First link of a wafer-handling arm. Origin: drive axis, underside; x runs to the elbow, z up.
- Drive shaft, 8 mm, up to z = 12; its flat faces -x at z = 6. A hose barb, 6.5 mm high, stands on its end.
- Elbow at x = 104.5: two 688 bearings (16 × 5) at z = 0 to 5 and 16 to 21, and between them a seal sleeve fed with vacuum at z = 10.5 through an M3 barb facing +y.
- The next link passes at z = 22.5; its far end, 33.7 to 51.7 mm from the elbow's axis, hangs down to z = 18.5.
- At full reach a wall stands 12.3 mm from the elbow's axis.
- Below runs a belt, tightened by an idler on an M3 screw at (75, -5.8), 2 mm of travel along y.
- Downward pins: stop, 6 mm, at x = 30; sensor flag, 2 mm, at x = 50.
- Load: 0.9 N·m; 3 N acting 60 mm beyond the elbow.
- 120 a year.

I mill the crank from aluminium 6061 and anodise it: light to swing, and stiff enough. The bar is 22 mm wide and 12 mm high. Under 3 N, with its 60 mm overhang, the elbow sinks about 0.01 mm.

Only the elbow rises to the full 21 mm. The bar stays low, which leaves the hose 6.5 mm under the next link's far end. The barb on the shaft is as high as that end, but stands 104.5 mm from the elbow, and the link reaches only 51.7 mm.

One 16.005 mm bore passes right through the elbow, which keeps both bearings in line and takes the sleeve between them. The wall round it is 3 mm, and the 11 mm outer radius clears the neighbouring wall by 1.3 mm. On one side the round end is squared out, giving the barb a flat seat over its M3 port.

An M3 set screw from the -x end bears on the shaft's flat. The idler's slot gives its screw 2.8 mm of travel. Both pins are pressed into reamed holes.

CAD program (CadQuery, mm):

```python
"""Crank. Its underside, the brief's z = 0, lies at z = 204 here."""

import cadquery as cq

PIN_FIT = 0.02
SPRING_PIN = 2
LEAD = 0.3
RING_PLAY = 0.005
SEAT_SLIDING = 16 + RING_PLAY
LINK = 104.5
CRANK_STOP_R = 30
CRANK_STOP_D = 6
CRANK_Z = (204, 216)
ELBOW_Z = (204, 225)
CRANK_W = 22
GALLERY_Z = sum(ELBOW_Z) / 2
CRANK_FLAG_R = 50
IDLER_AT = (75, -5.8)
IDLER_TRAVEL = 2.4
CLEARANCE = {2: 2.4, 2.5: 2.9, 3: 3.4, 4: 4.5, 5: 5.5}


def ream(body, face, x, d):
    """Holes that fit, with a lead-in."""
    return body.faces(face).workplane(origin=(x, 0, 0)).cskHole(d, d + 2 * LEAD, 90)


r = CRANK_W / 2
crank = (
    cq.Workplane("XY", origin=(0, 0, ELBOW_Z[0]))
    .moveTo(0, -r)
    .lineTo(LINK, -r)
    .tangentArcPoint((LINK + r, 0), relative=False)
    .lineTo(LINK + r, r - 7)
    .tangentArcPoint((LINK + r - 7, r), relative=False)
    .lineTo(0, r)
    .threePointArc((-r, 0), (0, -r))
    .close()
    .extrude(ELBOW_Z[1] - ELBOW_Z[0])
)
crank = crank.cut(
    cq.Workplane("XY", origin=(-CRANK_W, -r, CRANK_Z[1]))
    .box(LINK - 13 + CRANK_W, CRANK_W, ELBOW_Z[1] - CRANK_Z[1], centered=False)
)

crank = ream(crank, "<Z", 0, 8)
crank = crank.cut(cq.Workplane("YZ", origin=(0, 0, sum(CRANK_Z) / 2)).circle(3 / 2).extrude(-12))
crank = ream(crank, "<Z", CRANK_FLAG_R, SPRING_PIN)
crank = ream(crank, "<Z", CRANK_STOP_R, CRANK_STOP_D - PIN_FIT)
crank = crank.cut(
    cq.Workplane("XY", origin=(*IDLER_AT, CRANK_Z[0]))
    .slot2D(CLEARANCE[3] + IDLER_TRAVEL, CLEARANCE[3], 90)  # to tighten the belt
    .extrude(CRANK_Z[1] - CRANK_Z[0])
)

for face in ("<Z", ">Z"):
    crank = ream(crank, face, LINK, SEAT_SLIDING)
crank = crank.cut(cq.Workplane("XZ", origin=(LINK, 0, GALLERY_Z)).circle(3 / 2).extrude(-CRANK_W / 2))

result = crank
```
